- Holds a servo motor's stator, carries off its heat and supports the drive board.
- Datum: lower face, on the shaft's axis, front at −y. Upper face at 91.5 mm.
- Stator: steel, 70 × 40 mm, from z = 21.5; it must stay tight at 110 °C under 2.5 N m. Coils, 65 mm across, reach 8 mm past each end.
- End pieces: locating rings of 68.46 mm below and 70.96 mm above, 3 mm high; an M3 screw at (±36.7, −12) at each end.
- M5 tie bolts pass at (±24, −33.5) and (±25, 35.5).
- Drive board: back at y = −42, M3 screws at x ±31, z = 12.5 and 83.5. A 40 × 22 mm thermal pad behind it needs a flat at y = −39, z = 39.5.
- A cover screws to both flanks at y = −32, at the same heights. It is 2.5 mm thick, ends at y = −26.2 and lies flush with the sides behind it. Leads leave forward at z = 81.5.
- Cap above: 85 mm wide, rear at y = 43.
- Heat: 21.5 W. 8,000 a year.

Heat and the many fixing points call for one aluminium casting. It is die-cast in A380, and the three bores are cut in one holding so that both shaft bearings line up.

- The stator's seat is 69.92 mm, 0.08 mm under size. Warming by 90 °C opens it by about 0.06 mm against the steel, so about 0.02 mm of grip remains. The bore's tolerance can take 0.015 mm of that, so the torque held when hot is to be tested.
- The bore is 68.5 mm below the seat and 71 mm above it, so the stator drops in from the top and stops on a step.
- A 76 mm barrel leaves 3 mm of wall round the stator. The rear corners are pocketed round the tie bolts, which saves metal.
- The front corners are open but for two webs at 12.5 and 83.5 mm. These carry the board's bosses and the cover's threads.
- The front tie bolts lie in open grooves, and a 10 mm hole lets the leads out.
- The outside widens by 1° a side to meet the cap.

The model, in CadQuery:

```python
"""Motor housing, with its lower face on z = 0.

Names that end in _Z are heights above the floor on which the product stands; MOTOR_Z is that of the lower face.
"""

import math
import cadquery as cq

DRAFT = 1  # degrees; also the head's taper
LEAN = math.tan(math.radians(DRAFT))
LEAD_IN = 0.5
PITCH = {3: 0.5, 4: 0.7, 5: 0.8, 6: 1, 8: 1.25, 10: 1.5}
FLANGE_Z, FLANGE_T, CAP_Z = 360.5, 3, 455
MOTOR_Z = FLANGE_Z + FLANGE_T
MOTOR_L = CAP_Z - MOTOR_Z
HEAD_W = 85
HEAD_BACK = 43
HEAD_R = 5
SEAM_Y = -26
COVER_WALL, HOUSING_FRONT, SIDE_TAP, FRONT_TAP = 2.5, -39, 6.5, 5.5
COVER_SCREW_Y, COVER_SCREW_Z = -32, (296, 376, 447)
TIE_BOLTS = [(sx * x, y) for sx in (-1, 1) for x, y in ((24, -33.5), (25, 35.5))]
STATOR_D = 70
STACK = 40
STATOR_Z, STATOR_SHRINK = 385, 0.08
MOTOR_BORE = 68.5
MOTOR_MOUTH_D = 71
MOTOR_SCREWS = [(-36.7, -12), (36.7, -12)]
MOTOR_TAP = 6.5
MOTOR_BARREL_D, MOTOR_WEB_T, TIE_GROOVE_W, LEAD_HOLE_D, LEAD_HOLE_Z = 76, 6.2, 6, 10, 445
DRIVE_Y = -42
DRIVE_SCREW_X, DRIVE_SCREW_Z, BOARD_BOSS_D = 31, COVER_SCREW_Z[1:], 6


def outline(points, z=0):
    """A closed outline; a third number rounds that corner."""
    wire = cq.Wire.makePolygon([cq.Vector(p[0], p[1], z) for p in points], close=True)
    for x, y, r in (p for p in points if len(p) == 3):
        corner = min(wire.Vertices(), key=lambda v: (v.Center() - cq.Vector(x, y, z)).Length)
        wire = wire.fillet2D(r, [corner])
    return wire


def half_section(*runs):
    """Half of a turned piece's section, from runs of (radius, z)."""
    return cq.Workplane("XZ").polyline([p for run in runs for p in run]).close()


def both_sides(points):
    """The right half of an outline, and its mirror image."""
    return points + [(-p[0], *p[1:]) for p in reversed(points)]


def half_width(z):
    return HEAD_W / 2 - (CAP_Z - z) * LEAN


def back(z):
    return HEAD_BACK - (CAP_Z - z) * LEAN


def side(y, z):
    """The front cover's outer flank, which leans in toward the front and toward the floor."""
    return half_width(z) - (SEAM_Y - y) * LEAN


def housing_plan(z):
    """The head behind its front cover, with a rebate for the cover on each side."""
    return both_sides([
        (side(HOUSING_FRONT, z) - COVER_WALL, HOUSING_FRONT, 1.5),
        (half_width(z) - COVER_WALL, SEAM_Y),
        (half_width(z), SEAM_Y),
        (half_width(z), back(z), HEAD_R),
    ])


def tapped(d, depth):
    """A blind tapped hole: the thread, and the tap drill with its point below it."""
    core, drilled = (d - PITCH[d]) / 2, depth + 2 * PITCH[d]
    section = half_section([(0, 1), (d / 2, 1), (d / 2, -depth), (core, -depth), (core, -drilled), (0, -drilled - core * math.tan(math.radians(20)))])
    return section.revolve(360, (0, 0, 0), (0, 1, 0)).val()


def facing(x, y, z, out):
    """A place on a wall, with z pointing out of it."""
    return cq.Plane((x, y, z), normal=out).location


def cover_screw(sx, z, inner=False):
    """Where a cover screw meets the cover's flank, or the housing under it."""
    return (sx * (side(COVER_SCREW_Y, z) - COVER_WALL * inner), COVER_SCREW_Y, z)


REAR_POCKET = [(5, 40.8, 2.8), (39.6, 39.4, 3), (40, 6, 2.8), (28.6, 28.6, 36)]  # through each rear corner, round the tie bolt
FRONT_POCKET = [(20.4, HOUSING_FRONT), (21.2, -16), (37.5, -16), (37.9, SEAM_Y), (HEAD_W, SEAM_Y), (HEAD_W, HOUSING_FRONT)]  # each front corner is open, but for two webs that take the screws
STATOR_AT, STATOR_SEAT_R = STATOR_Z - MOTOR_Z, (STATOR_D - STATOR_SHRINK) / 2
MOTOR_BORES = [(MOTOR_MOUTH_D / 2 + LEAD_IN, MOTOR_L), (MOTOR_MOUTH_D / 2, MOTOR_L - LEAD_IN), (MOTOR_MOUTH_D / 2, STATOR_AT + STACK + 2), (STATOR_SEAT_R, STATOR_AT + STACK),
               (STATOR_SEAT_R, STATOR_AT), (MOTOR_BORE / 2, STATOR_AT), (MOTOR_BORE / 2, LEAD_IN), (MOTOR_BORE / 2 + LEAD_IN, 0)]
BOARD_BOSSES = [(sx * DRIVE_SCREW_X, DRIVE_Y, z - MOTOR_Z) for sx in (-1, 1) for z in DRIVE_SCREW_Z]


def motor_housing_shell():
    """The outside with its pockets, grooves and bosses, as the die forms it."""
    web = [(HOUSING_FRONT, MOTOR_WEB_T / 2), (0, MOTOR_WEB_T / 2 - 1.5 * HOUSING_FRONT * LEAN)]
    pockets = (
        cq.Workplane("XY").polyline(FRONT_POCKET).close().extrude(MOTOR_L)
        .mirror("YZ", union=True)
        .cut(cq.Workplane("XY").circle(MOTOR_BARREL_D / 2).extrude(MOTOR_L))
    )
    for z in DRIVE_SCREW_Z:
        section = [(y, z - MOTOR_Z + t) for y, t in web] + [(y, z - MOTOR_Z - t) for y, t in web[::-1]]
        pockets = pockets.cut(cq.Workplane("YZ").polyline(section).close().extrude(HEAD_W, both=True))
    # a seat for the end shield under the front tie bolts
    seat = (
        cq.Workplane("XY", origin=(0, 0, MOTOR_L))
        .polyline(both_sides([(DRIVE_SCREW_X - 1.5, HOUSING_FRONT), (DRIVE_SCREW_X, 0)])).close()
        .extrude(DRIVE_SCREW_Z[1] - CAP_Z)
    )
    pockets = pockets.cut(seat)

    plans = [outline(housing_plan(z), z - MOTOR_Z) for z in (MOTOR_Z, CAP_Z)]
    shell = cq.Workplane("XY").newObject(plans).toPending().loft().cut(pockets)

    top = outline(REAR_POCKET, MOTOR_L)
    bottom = top.offset2D(-MOTOR_L * LEAN, "intersection")[0].translate(cq.Vector(0, 0, -MOTOR_L))
    rear_pocket = cq.Workplane("XY").newObject([top, bottom]).toPending().loft()
    shell = shell.cut(rear_pocket).cut(rear_pocket.mirror("YZ"))

    for x, y in TIE_BOLTS[::2]:  # the front tie bolts lie in open grooves
        groove = both_sides([(TIE_GROOVE_W / 2 + 0.3, HOUSING_FRONT - y), (TIE_GROOVE_W / 2 - 0.15, TIE_GROOVE_W / 2, 2.8)])
        shell = shell.cut(cq.Workplane("XY").newObject([outline(groove)]).toPending().extrude(MOTOR_L).translate((x, y, 0)))

    for at in BOARD_BOSSES:
        shell = shell.union(cq.Solid.makeCone(BOARD_BOSS_D / 2, BOARD_BOSS_D / 2 + 0.05, HOUSING_FRONT - DRIVE_Y, cq.Vector(*at), cq.Vector(0, 1, 0)))
    return shell


housing = motor_housing_shell()
housing = housing.cut(half_section([(0, MOTOR_L)], MOTOR_BORES, [(0, 0)]).revolve(360, (0, 0, 0), (0, 1, 0)))
for x, y in MOTOR_SCREWS:
    for z, out in ((0, -1), (MOTOR_L, 1)):
        housing = housing.cut(tapped(3, MOTOR_TAP).moved(facing(x, y, z, (0, 0, out))))
housing = housing.cut(
    cq.Workplane("XZ", origin=(0, HOUSING_FRONT, LEAD_HOLE_Z - MOTOR_Z)).circle(LEAD_HOLE_D / 2).extrude(-LEAD_HOLE_D)
)
for at in BOARD_BOSSES:
    housing = housing.cut(tapped(3, FRONT_TAP).moved(facing(*at, (0, -1, 0))))
for sx in (-1, 1):
    for screw_z in COVER_SCREW_Z[1:]:
        x, y, z = cover_screw(sx, screw_z, inner=True)
        housing = housing.cut(tapped(3, SIDE_TAP).moved(facing(x, y, z - MOTOR_Z, (sx, 0, 0))))

result = housing
```
